People with one weak hand fasten this arm trainer by hooking rubber loops over small anchors. Design the anchor.

- It sits for good on a plastic plate 3 mm thick.
- Skin or sleeve lies behind the plate, so nothing may stand out there.
- It takes round cord of 1.5 to 1.6 mm, at most two turns one above the other.
- Pull: 1.6 N in each of two strands, along the plate.
- The loop must go on and off with one hand, and must not slip off in use.
- 14 to a product, 700 a year, so each must be quick to fit and cost next to nothing.

A mushroom shape lets a loop be stretched over it without aiming. The neck is 5 mm across and 4 mm high, enough for two turns of 1.6 mm cord. The head is 10 mm wide, so it overhangs the neck by 2.5 mm all round, more than the cord's thickness; its edges are chamfered by 0.4 mm.

For 700 a year I want no screw or glue. A 4 mm shank goes through the plate, and its end is melted into a 5.8 mm cone, 0.9 mm high, that lies flush in a countersink.

PLA is printed standing on the head, which needs no support. The layers then cross the shank, its weak direction, but 3.2 N at the top of the neck gives only 13 N mm, or 2 MPa.

CAD program (build123d, mm):

```python
"""Button, drawn as staked. To print it, set staked to False: the shank is then plain, and 0.47 mm longer to hold the stake's material."""

from build123d import *

LEAD = 0.4  # lead-in chamfers
PLATE = 3
HEAD, HEAD_HIGH, NECK, NECK_HIGH = 10, 1.8, 5, 4
SHANK, STAKE, STAKE_HIGH = 4, 5.8, 0.9  # each is staked flush from behind with a hot iron
UP = (Align.CENTER, Align.CENTER, Align.MIN)
DOWN = (Align.CENTER, Align.CENTER, Align.MAX)
grip = PLATE
staked = True

spare = STAKE_HIGH * ((STAKE ** 2 + STAKE * SHANK + SHANK ** 2) / 3 / SHANK ** 2 - 1)
with BuildPart() as part:
    with Locations((0, 0, NECK_HIGH)):
        Cylinder(HEAD / 2, HEAD_HIGH, align=UP)
    chamfer(part.edges().filter_by(GeomType.CIRCLE), LEAD)
    Cylinder(NECK / 2, NECK_HIGH, align=UP)
    Cylinder(SHANK / 2, grip if staked else grip + spare, align=DOWN)
    if staked:
        with Locations((0, 0, -grip)):
            Cone(STAKE / 2, SHANK / 2, STAKE_HIGH, align=UP)

result = part.part
```
